The two seams of a servo's metal case need sealing against splashes and grit. One part should serve both seams: two per servo, 100,000 a year.

The case is 40.4 × 20 mm in plan, with ends of R50 and corners of R1.8. Metal stops hold each seam open at 0.4 mm. Four M2 screws cross it on 35 × 16.2 mm. In the middle of one end, the lower seam also passes the cable's silicone grommet: over a width of 5.6 mm its neck bears on the gasket in place of the case.

Inside the upper seam stands an oval deck, 18.26 mm wide, with round ends centred 10.1 mm either side of the middle. The mouth of the cover that fits over it has a 0.3 mm chamfer, which faces the gasket. Inside the lower seam is a land of nearly the same width, 18.2 mm. Beside each screw it leaves the oval along a tangent at 50° to the long axis, with R1.5 where that tangent meets the straight side. The gasket must clear both, and as cut it may not stand outside the case.

With the seam fixed at 0.4 mm by metal, thickness alone sets the squeeze. Silicone sheet 0.5 mm thick is compressed by 20%. It stays soft in the cold and recovers when the case is opened. At the grommet, the 2.8 mm neck and the 0.5 mm gasket share a height of 2.8 mm. The cable's cores take 1.4 mm of it, so 1.9 mm of rubber is squeezed by 0.5 mm, about 26%, and the seam is closed there too.

The outside follows the case exactly as cut; squeezed, the rubber can bulge out by up to about 0.2 mm, to be checked on samples. The opening is 18.3 mm wide and takes the lower land's shape, tangents included. That shape also clears the plain oval deck, so one part fits both seams and either way up.

This leaves a strip 0.85 mm wide along each side, which is narrow, so the edge must be cut cleanly. In the upper seam the cover's chamfer leaves only the outer 0.55 mm of it pressed. The 2.2 mm screw holes are inside the rubber, with about 0.6 mm between hole and opening. In the upper seam the chamfer leaves only about 0.4 mm of that pressed, the narrowest place in the seal. The gasket thus seals round the screws as well.

A flat shape of one thickness can be die-cut. Steel rule is itself about 0.7 mm thick and cannot be set with edges 0.6 and 0.85 mm apart, so the die must be milled from solid steel.

CAD program (FreeCAD, mm):

```python
"""Gasket. Before it is squeezed; origin in its middle."""

import math
import FreeCAD as App
import Part
from FreeCAD import Vector

LENGTH, WIDTH = 40.4, 20
CROWN_R, CORNER_R = 50, 1.8  # the ends are arcs
GASKET_T = 0.5
SCREW_X, SCREW_Y = 35, 16.2
M1_6 = 1.6
M2 = 2
CLEAR = {M1_6: 1.8, M2: 2.2}
ENDS = 20.2  # between the centres of the opening's round ends
REGISTER_W = 18.3
LAND_ANGLE = 50
LAND_R = 1.5
CORNERS = [(x * SCREW_X / 2, y * SCREW_Y / 2) for x, y in ((1, 1), (-1, 1), (-1, -1), (1, -1))]


def crowned():
    """The case in plan: straight sides, crowned ends, round corners."""
    crown_x = LENGTH / 2 - CROWN_R
    # centre of a round corner, tangent to the side and to the crown
    y = WIDTH / 2 - CORNER_R
    angle = math.asin(y / (CROWN_R - CORNER_R))
    x = crown_x + (CROWN_R - CORNER_R) * math.cos(angle)
    middle = (angle + math.pi / 2) / 2
    mid_x, mid_y = x + CORNER_R * math.cos(middle), y + CORNER_R * math.sin(middle)
    end_x, end_y = crown_x + CROWN_R * math.cos(angle), CROWN_R * math.sin(angle)

    edges = []
    for side in (1, -1):
        p = [
            Vector(side * px, side * py, 0)
            for px, py in (
                (-x, -WIDTH / 2),
                (x, -WIDTH / 2),
                (mid_x, -mid_y),
                (end_x, -end_y),
                (LENGTH / 2, 0),
                (end_x, end_y),
                (mid_x, mid_y),
                (x, WIDTH / 2),
            )
        ]
        edges += [
            Part.LineSegment(p[0], p[1]).toShape(),
            Part.Arc(p[1], p[2], p[3]).toShape(),
            Part.Arc(p[3], p[4], p[5]).toShape(),
            Part.Arc(p[5], p[6], p[7]).toShape(),
        ]
    return Part.Face(Part.Wire(edges))


def opening_corners(width):
    """Corners and radii of the gasket's opening: the deck's oval with a little play, filled out by tangents beside each screw."""
    r, angle = width / 2, math.radians(LAND_ANGLE)
    corner, apex = ENDS / 2 + r * math.tan(angle / 2), ENDS / 2 + r / math.sin(angle)
    return [(side * x, side * y, radius) for side in (1, -1) for x, y, radius in ((corner, -r, LAND_R), (apex, 0, r), (corner, r, LAND_R))]


def opening(width):
    corners = opening_corners(width)
    points = [Vector(x, y, 0) for x, y, radius in corners]
    arcs = []
    for i, (x, y, radius) in enumerate(corners):
        point = points[i]
        back = (points[i - 1] - point).normalize()
        ahead = (points[(i + 1) % len(points)] - point).normalize()
        half = back.getAngle(ahead) / 2
        inward = (back + ahead).normalize()
        reach = radius / math.tan(half)
        arcs.append((
            point + back * reach,
            point + inward * (radius / math.sin(half) - radius),
            point + ahead * reach,
        ))
    edges = []
    for i, arc in enumerate(arcs):
        edges.append(Part.LineSegment(arcs[i - 1][2], arc[0]).toShape())
        edges.append(Part.Arc(*arc).toShape())
    return Part.Face(Part.Wire(edges))


up = Vector(0, 0, GASKET_T)
cuts = [opening(REGISTER_W).extrude(up)]
for x, y in CORNERS:
    cuts.append(Part.makeCylinder(CLEAR[M2] / 2, GASKET_T, Vector(x, y, 0)))
gasket = crowned().extrude(up).cut(cuts)

result = gasket.translated(Vector(0, 0, -GASKET_T / 2))
Part.show(result)
```
